This plate carries the inboard end of a rear wheel's axle on a model rover, and the side of its mudguard. Datum: the belly's underside, above the middle of the 25 mm long root. Positions are (aft, up) in mm.

1. The belly is 2.5 thick, with a slot 10 x 2.6 at the datum.
2. Fixed 4 mm dowel at (31.6, -34); wheel 45 across.
3. Hub ornament: four prongs, 3 x 2.5, centred 5.75 from the axle, crossed at 36°.
4. Front guard, 1.5 thick: down at -12.5, 13.5 radius, then aft at 36° down; corner at (-12.5, -16.8). Tabs 6 wide at (-12.5, -5.9) and (1.2, -26.7).
5. Mudguard plates, 2.5 thick, with 7 wide tabs: one level, at (26.9, -5.5); one falling aft at 45°, at (49.5, -12.5).
6. A root plate's 2.5 tab at (12.5, -2.5).
7. 27 N upward at the axle; glued at home; 20,000 a year.

Leg and mudguard side are one laser-cut piece of 2.5 mm plywood, so the mudguard needs no joint of its own to the leg.

From the root, the top edge runs level to (42.5, -5.5), then falls at 45° to a tip at (55.5, -18.5). The plates let into these edges clear the wheel by 3.5 above and 2.9 behind. A straight edge joins the tip to a boss of radius 12 round the axle.

Behind the root the plate is 29.5 deep, so the wheel's load gives only 27 x 19.1 / (2.5 x 29.5² / 6) = 1.4 N/mm². The root tab is pulled with 27 x 19.1 / 12.5 = 41 N as the cheek bears on its rear corner.

The front corner is rounded to 13.5 for the guard. Open notches let every plate enter from the side.

The part in build123d (millimetres):

```python
"""Rear inner cheek, drawn in side view: x runs aft, y up from the ground. The brief's datum lies at (64.5, 56.5)."""

from math import acos, atan2, cos, degrees, dist, radians, sin, tan
from build123d import *

T = 2.5  # the kit's plywood, sanded to within 0.1 and printed before it is cut
THIN = 1.5  # mudguards, bumper lamps and turret washer: the thickest plywood that takes the mudguards' radius
GLUE_GAP = 0.1
SLOT = T + GLUE_GAP  # across the sheet a slot takes the thickest plywood, and leaves room for the buyer's glue
GRIP = 0.08  # each tab is so much wider than its slot is long: it grips on cut edges, whatever the sheet's thickness
LEAD_IN = 0.3
BODY_REAR = 77
PYLON = 25
BELLY_TOP = 59
BELLY_UNDER = BELLY_TOP - T
PYLON_KNEE = (58, 67.5)
PYLON_TAB_Z, CHEEK_TAB = 63.75, 10
LARGE_WHEEL_R = 22.5
AXLE_D = 4
SPIKE_STEM = 7
PRONG, PRONG_AT = 3, 5.75  # a hub's spike stands astride the axle
ROOTS = ((44.3, 0), (46.8, 45))  # height and turn of the spike at the middle and at the rear leg's root
LEG_PLATE = 17
LEG_TAB = 7
KNEE_PLATE = 5
REAR_ANGLE = 36
REAR_BAND = 12
KNEE_Z = 39.7
KNEE_R = 13.5
KNEE_TABS = (-4, 10)
REAR_FENDER_TOP, REAR_FENDER_TIP = (107, 51), (120, 38)
GUARD_TAB = 6


def toward(p, length, angle):
    return p[0] + length * cos(radians(angle)), p[1] + length * sin(radians(angle))


def heading(p, q):
    return degrees(atan2(q[1] - p[1], q[0] - p[0]))


def along(p, q, s, out=0):
    """The point s along the edge from p to q, and out to its right: outside, where an outline runs anticlockwise."""
    return toward(toward(p, s, heading(p, q)), out, heading(p, q) - 90)


def rear_leg(front, radius):
    """Knee corner and hub of the leg that hangs from the pylon whose front face is at that y."""
    rise = KNEE_Z + REAR_BAND / cos(radians(REAR_ANGLE)) - radius
    return (front, KNEE_Z), (front + rise / tan(radians(REAR_ANGLE)), radius)


KNEE_TANGENT = KNEE_R * tan(radians(45 - REAR_ANGLE / 2))
REAR_KNEE, REAR_HUB = rear_leg(BODY_REAR - PYLON, LARGE_WHEEL_R)
REAR_CROOK = (BODY_REAR, REAR_FENDER_TOP[1])
FENDER_TOP_LENGTH = REAR_FENDER_TOP[0] - BODY_REAR - T / 2


def outline(*points, mode=Mode.ADD):
    return Polygon(*points, align=None, mode=mode)


def slots(places, width, height, angle=0):
    with Locations(*places):
        Rectangle(width, height, rotation=angle, mode=Mode.SUBTRACT)


def holes(places, d):
    with Locations(*places):
        Circle(d / 2, mode=Mode.SUBTRACT)


def discs(places, r):
    with Locations(*places):
        Circle(r)


def tab(p, q, s, width, length=T):
    """A tab with lead-in chamfers that grips in a slot of that width, standing out of the edge from p to q."""
    a, b = s - (width + GRIP) / 2, s + (width + GRIP) / 2
    corners = [(a, -LEAD_IN), (a, length - LEAD_IN), (a + LEAD_IN, length), (b - LEAD_IN, length), (b, length - LEAD_IN), (b, -LEAD_IN)]
    outline(*(along(p, q, *corner) for corner in corners))


def tabs(places, angle, width, length=T):
    """Tabs that stand out from these places toward that angle."""
    for place in places:
        tab(place, toward(place, 1, angle + 90), 0, width, length)


def notch(p, q, s, width, depth=T):
    slots([along(p, q, s)], width, 2 * depth, heading(p, q))


def cross_slot(place, angle):
    slots([place], SPIKE_STEM, SLOT, angle)
    slots([place], SLOT, SPIKE_STEM, angle)


def axle_seat(place, angle):
    """A cheek's hole for the axle, and round it the slots for the prongs of the spike."""
    holes([place], AXLE_D + GLUE_GAP)
    with Locations(place), PolarLocations(PRONG_AT, 4, angle):
        Rectangle(PRONG, SLOT, mode=Mode.SUBTRACT)


def round_off(sketch, places, r):
    fillet([sketch.vertices().sort_by_distance((*place, 0))[0] for place in places], r)


def trailing_cheek(knee, hub, root, back, notches, outer):
    """A cheek of a middle or rear leg; back runs from the hub's boss up to the pylon. The outer one is the pylon's side too."""
    front, middle, rear = knee[0], knee[0] + PYLON / 2, knee[0] + PYLON
    top = PYLON_KNEE[1] if outer else BELLY_UNDER
    under_hub = toward(hub, REAR_BAND, -90 - REAR_ANGLE)
    with BuildPart() as part:
        with BuildSketch() as face:
            outline((front, top), knee, under_hub, *back, (rear, top))
            round_off(face, [knee], KNEE_R)
            discs([hub], REAR_BAND)
            notch(knee, (front, top), KNEE_TANGENT - KNEE_TABS[0], GUARD_TAB, THIN)
            notch(knee, under_hub, KNEE_TANGENT + KNEE_TABS[1], GUARD_TAB, THIN)
            slots([(rear, BELLY_UNDER - KNEE_PLATE / 2)], 2 * T, T)
            for edge in notches:
                notch(*edge, LEG_TAB)
            axle_seat(hub, -REAR_ANGLE)
            if outer:
                cross_slot((middle, root[0]), root[1])
                slots([(middle, BELLY_TOP - T / 2)], CHEEK_TAB, SLOT)
                slots([(front, PYLON_TAB_Z), (rear, PYLON_TAB_Z)], 2 * T, T)
            else:
                tabs([(middle, top)], 90, CHEEK_TAB)
        extrude(amount=T)
    return part.part


outer = False

tangent = toward(REAR_HUB, REAR_BAND, heading(REAR_HUB, REAR_FENDER_TIP) - degrees(acos(REAR_BAND / dist(REAR_HUB, REAR_FENDER_TIP))))
notches = [(REAR_FENDER_TIP, REAR_FENDER_TOP, LEG_PLATE / 2), (REAR_CROOK, REAR_FENDER_TOP, FENDER_TOP_LENGTH / 2)]

result = trailing_cheek(REAR_KNEE, REAR_HUB, ROOTS[1], [tangent, REAR_FENDER_TIP, REAR_FENDER_TOP, REAR_CROOK], notches, outer)
```
